The compressor rides on its air tank, and the tank stands on four of these, all alike: 3,200 a year.

Measure from the floor and from the upright plane through the tank's axis. The tank is a lying cylinder of P355 steel, 600 mm outside with a 5 mm wall, its axis 390 mm up.

- **Load:** the machine weighs 356 kg with oil. On an uneven floor two diagonal feet may carry it all, so each must take 356 · 9.81/2 = 1,750 N.
- **Floor anchor:** M10, 233 mm from the plane.
- **Drain cock:** on one foot, its bracket lies flat against the outer face, 260 mm from the plane, held by an M10 bolt 27 mm up.
- **Room:** doorways allow 400 mm from the plane.

The floor gets wet.

One strap of S235, 60 x 4 mm, makes the whole foot: laser-cut, folded, tumbled to break its edges, welded to the tank and painted with it.

The strap runs down from the shell, along the floor and back up to the shell, so the sole hangs between two legs. An upright alone would not do. Loaded in the middle of the sole, 25 mm to one side, it would see 1,750 · 25/(60 · 4²/6) = 273 MPa, more than S235's yield of 235 MPa. The second leg slopes inward and meets the shell nearer its lowest line, which also braces the foot against a sideways push.

Both legs end in tabs, 24 and 30 mm long, that lie along the shell and give the welds length.

The outer leg stands upright for its first 48 mm, as a flat seat for the drain cock's bracket, with an 11 x 16 mm slot for the bolt. A 12 mm hole in the sole takes the anchor.

CAD program (build123d, mm):

```python
"""Foot. Origin on the floor under the receiver's axis. Both legs end in tabs that lie on the shell."""

from math import degrees, radians, sin, tan
from build123d import *

X, Y, Z = Vector(1, 0, 0), Vector(0, 1, 0), Vector(0, 0, 1)


def on(point, z_dir=Z, x_dir=None):
    """The place at a point whose z axis runs along z_dir."""
    z_dir = Vector(z_dir).normalized()
    x_dir = x_dir if x_dir is not None else Y if abs(z_dir.X) > 0.5 else X
    return Plane(Vector(point), x_dir, z_dir).location


def spaced(count, pitch):
    return [pitch * (k - (count - 1) / 2) for k in range(count)]


TANK_R = 300
TANK_Z = 390
FOOT_Y = 260
FOOT_W = 60
FOOT_T = 4
FOOT_HOLE_Z = 27
FOOT_KNEE = 48
FOOT_SOLE = 50
FOOT_TABS = [(42, 24), (18, -30)]  # degrees from the bottom to the bend, and length outward along the shell


def boss(d, points, way, length, mode=Mode.ADD):
    add([Solid.make_cylinder(d / 2, length, Plane(on(p, way))) for p in points], mode=mode)


def bore(d, points, way, depth):
    """Through holes, or blind ones with a flat floor."""
    boss(d, points, way, depth, Mode.SUBTRACT)


def route(points, radius):
    """The centre line through the points, each corner bent to the radius."""
    points = [Vector(p) for p in points]
    edges, start = [], points[0]
    for before, corner, after in zip(points, points[1:], points[2:]):
        a, b = (before - corner).normalized(), (after - corner).normalized()
        half = radians(a.get_angle(b)) / 2
        reach, crown = radius / tan(half), corner + (a + b).normalized() * (radius / sin(half) - radius)
        if (corner + a * reach - start).length > 1e-4:
            edges.append(Edge.make_line(start, corner + a * reach))
        start = corner + b * reach
        edges.append(Edge.make_three_point_arc(corner + a * reach, crown, start))
    return Wire([*edges, Edge.make_line(start, points[-1])])


def strap(points, t, width, across):
    """Flat bar bent along a centre line, to an inside radius of one thickness."""
    path = route(points, 1.5 * t)
    add(Solid.sweep(Face.make_rect(width, t, Plane(path @ 0, across, path % 0)), path))


half, tabs = FOOT_T / 2, []
for bend, length in FOOT_TABS:
    seat = Pos(0, 0, TANK_Z) * Rot(-bend - degrees(length / 2 / TANK_R), 0, 0)
    tabs.append([(seat * Pos(0, y, -TANK_R - half)).position for y in spaced(2, length)])
with BuildPart() as p:
    strap([*tabs[0], (0, half - FOOT_Y, FOOT_KNEE), (0, half - FOOT_Y, half), (0, FOOT_SOLE - FOOT_Y, half), *tabs[1][::-1]], FOOT_T, FOOT_W, X)
    with BuildSketch(Plane.XZ.offset(FOOT_Y)):
        with Locations((0, FOOT_HOLE_Z)):
            SlotOverall(16, 11, rotation=90)
    extrude(amount=-FOOT_T, mode=Mode.SUBTRACT)
    bore(12, [(0, half + FOOT_SOLE / 2 - FOOT_Y, 0)], Z, FOOT_T)  # anchor hole

result = p.part
```
